This is the back plate of a swivelling fork carrier, for 1,000 kg at 500 mm from the fork face.

x runs sideways from the pivot's axis, and z up from the forks' underside. Two webs from the pivot, ±80 wide, meet the rear face 127 ahead of the axis, at z 130 to 155 and 295 to 320. In front go two hook bars, 700 long, 80 high and 20 thick, with outer edges at z 76 and 483. Their front may be up to 180 from the axis. The forks' hooks grip 13 mm behind those edges, and the bars need 8 mm fillets. The hooks are 80 wide, and the innermost fork place is x ±170.

Rubber stops, 50 mm in diameter, hit the rear face at x ±318, z 430. A camera (two M6, 110 apart) and a pallet sensor (two M4, 38 apart, x 97) hang below at z 89. A sensor box (two M4, 80 apart) sits behind at x 180, z 125. Make 120 a year.

The forks pull at the top bar and push at the bottom one: 9.81 kN x 0.56 m over 0.39 m is 14 kN, or 7 kN for each fork. From a fork at x 270 to the web's edge at 80 that bends the top with 1.3 kN m. A 25 mm S355 plate and the welded bar are 45 thick together, and the 55 mm where they overlap see about 72 MPa.

The neck between the windows sees more. It is 160 wide and 25 thick, and leads the top's whole pull down to the upper web at z 320. From the hooks' grip at about z 477 that is 14 kN x 0.157 m, or 2.2 kN m, and makes about 132 MPa. S355 of this thickness yields at 345 MPa, so the neck holds.

The plate is cut, drilled and tapped. It is 700 wide and runs from z 101 to 458. Its edges thus stand 12 mm back from the hooks' grip, which leaves room for the fillets. Between the forks a tongue ±124 wide reaches down to z 89 for camera and sensor. It clears the innermost hook by 6.

Two windows, x 80 to 285 and z 165 to 395, save 18 kg at the far end of the arm. Outside them, solid plate remains where the rubber stops strike.

The part in build123d (millimetres):

```python
"""Carrier plate. A tongue between the forks carries the camera and the pallet sensor."""

from math import radians, sin, tan
from build123d import *

UP = (0, 0, 1)
FORE = (1, 0, 0)
LEFT = (0, 1, 0)
RIGHT = (0, -1, 0)
SIDES = (-1, 1)
PITCH = {3: 0.5, 4: 0.7, 5: 0.8, 6: 1, 8: 1.25, 10: 1.5, 12: 1.75, 16: 2, 20: 2.5}
CARRIER_BACK = 127
CARRIER_T = 25
CARRIER_HALF = 350
CARRIER_Z = (76, 483)
LIP = (16, 13)
CARRIER_WINDOW = ((80, 285), (165, 395))
WELD_ROOM, TONGUE_HALF = 12, 124  # the plate stands back from the hooks for an 8 mm fillet along each bar
CAMERA_SCREWS = 110
SEAT_SENSOR_X = 97
SEAT_SCREWS = 38
CARRIER_BOX_AT = (180, 125)
BOX_SCREWS = 80


def at(point, z=UP, x=None):
    """A place: its origin, and the ways that the piece's z and x point."""
    return Location(Plane(point, x_dir=x or (LEFT if abs(Vector(z).X) > 0.999 else Vector(FORE) - Vector(z).normalized() * Vector(z).normalized().X), z_dir=z))


def outline(*corners):
    """A face through corners (x, y); a third number rounds that corner."""
    if sum(a[0] * b[1] - a[1] * b[0] for a, b in zip(corners, corners[1:] + corners[:1])) < 0:
        corners = corners[::-1]
    points, runs = [Vector(c[0], c[1]) for c in corners], []
    for k, (corner, p) in enumerate(zip(corners, points)):
        a, b = (points[k - 1] - p).normalized(), (points[(k + 1) % len(points)] - p).normalized()
        r, half = corner[2] if len(corner) > 2 else 0, radians(a.get_angle(b)) / 2
        runs.append((p + a * (r / tan(half)), p + (a + b).normalized() * (r / sin(half) - r), p + b * (r / tan(half))) if r else (p,))
    edges = []
    for run, following in zip(runs, runs[1:] + runs[:1]):
        edges += [Edge.make_three_point_arc(*run)] if len(run) > 1 else []
        edges += [Edge.make_line(run[-1], following[0])] if (following[0] - run[-1]).length > 1e-6 else []
    return Face(Wire(edges))


def span(xs, ys, r=0):
    """A rectangle from its ranges in x and y."""
    return outline((xs[0], ys[0], r), (xs[1], ys[0], r), (xs[1], ys[1], r), (xs[0], ys[1], r))


def turned(*points):
    """The half section (radius, height) of a round piece, to revolve about z."""
    return Plane.XZ * outline(*points)


def blind(d, depth, way, *points, thread=None):
    """Holes that end in the drill's point; thread: (diameter, depth) of a tapped mouth."""
    mouth = ((thread[0] / 2, 0), (thread[0] / 2, thread[1]), (d / 2, thread[1])) if thread else ((d / 2, 0),)
    tool = Solid.revolve(turned((0, 0), *mouth, (d / 2, depth), (0, depth + d / 2 / tan(radians(59)))), 360, Axis.Z)
    with Locations(*[at(p, way) for p in points]):
        add(tool, mode=Mode.SUBTRACT)


def tap(d, depth, way, *points):
    """Blind tapped holes, drilled three pitches deeper than the thread."""
    blind(round(d - PITCH[d] + 0.001, 1), depth + 3 * PITCH[d], way, *points, thread=(d, depth))


CARRIER_PLATE_Z = (CARRIER_Z[0] + LIP[1], CARRIER_Z[1] - LIP[1])

low, high = CARRIER_PLATE_Z[0] + WELD_ROOM, CARRIER_PLATE_Z[1] - WELD_ROOM
half = ((TONGUE_HALF, CARRIER_PLATE_Z[0], 2), (TONGUE_HALF, low, 5), (CARRIER_HALF, low, 5), (CARRIER_HALF, high, 5))
with BuildPart() as part:
    with BuildSketch(Plane.XZ.offset(CARRIER_BACK)):
        add(outline(*half, *[(-x, z, r) for x, z, r in half[::-1]]))
        add([span([s * x for x in CARRIER_WINDOW[0]], CARRIER_WINDOW[1], 15) for s in SIDES], mode=Mode.SUBTRACT)
    extrude(amount=CARRIER_T)
    tap(6, 14, UP, *[(s * CAMERA_SCREWS / 2, -CARRIER_BACK - CARRIER_T / 2, CARRIER_PLATE_Z[0]) for s in SIDES])
    tap(4, 10, UP, *[(SEAT_SENSOR_X + s * SEAT_SCREWS / 2, -CARRIER_BACK - CARRIER_T / 2, CARRIER_PLATE_Z[0]) for s in SIDES])
    tap(4, 10, RIGHT, *[(CARRIER_BOX_AT[0] + s * BOX_SCREWS / 2, -CARRIER_BACK, CARRIER_BOX_AT[1]) for s in SIDES])

result = part.part
```
